Each picker on an orchard vehicle stands on a frame that slides sideways on two arms. This piece joins the arms' outer ends.

- Arms: two parallel level square tubes, 40 x 40 x 2.5 mm, with axes 410 mm apart. Their ends may be cut to suit.
- Nothing may stand above or below the arms, or beyond their outer ends.
- The arms' open ends must be closed by the joint.
- If the picker stands over one arm, the piece passes 500 N of the 1,000 N to the other.
- It is welded, then zinc plated, so liquid must be able to run out.
- Rain and wash water outdoors.
- Needed: 120 a year.

Flush on all sides and closed at the ends points to a mitred frame corner. So the tie is the same 40 x 40 x 2.5 tube as the arms, in S355, sawn at 45° at both ends. Its outer side is 450 mm long and its inner side 370. A butt joint would leave either the arms or the tie open and need caps.

Passing 500 N across bends the tie most at its corners, with 500 × 205 = 103 N m. Over a section modulus of 4,110 mm³ that is 25 MPa, so the matching section has plenty in hand.

Two 7 mm holes side by side at the middle of the underside let the plating liquid out, and later any water. They lie where this bending is zero.

The model, in build123d:

```python
"""Carrier tie. It lies along Z, with its underside at +Y and its outer side at +X."""

from build123d import *

SIDES = (-1, 1)
CARRIER_Y = 205
CARRIER = 40
CARRIER_WALL = 2.5
TIE_HOLES, TIE_HOLE_D = (-10, 10), 7


def box_section(w, h, wall):
    with BuildSketch() as section:
        RectangleRounded(w, h, 2 * wall)
        RectangleRounded(w - 2 * wall, h - 2 * wall, wall, mode=Mode.SUBTRACT)
    return section.sketch


with BuildPart() as tube:
    extrude(box_section(CARRIER, CARRIER, CARRIER_WALL), CARRIER_Y + CARRIER, both=True)
    for s in SIDES:
        split(bisect_by=Plane((0, 0, s * CARRIER_Y), z_dir=(1, 0, -s)))
    with Locations(*[Plane((x, CARRIER / 2, 0), z_dir=(0, 1, 0)) for x in TIE_HOLES]):
        Hole(TIE_HOLE_D / 2, CARRIER_WALL + 1)  # drains

result = tube.part
```
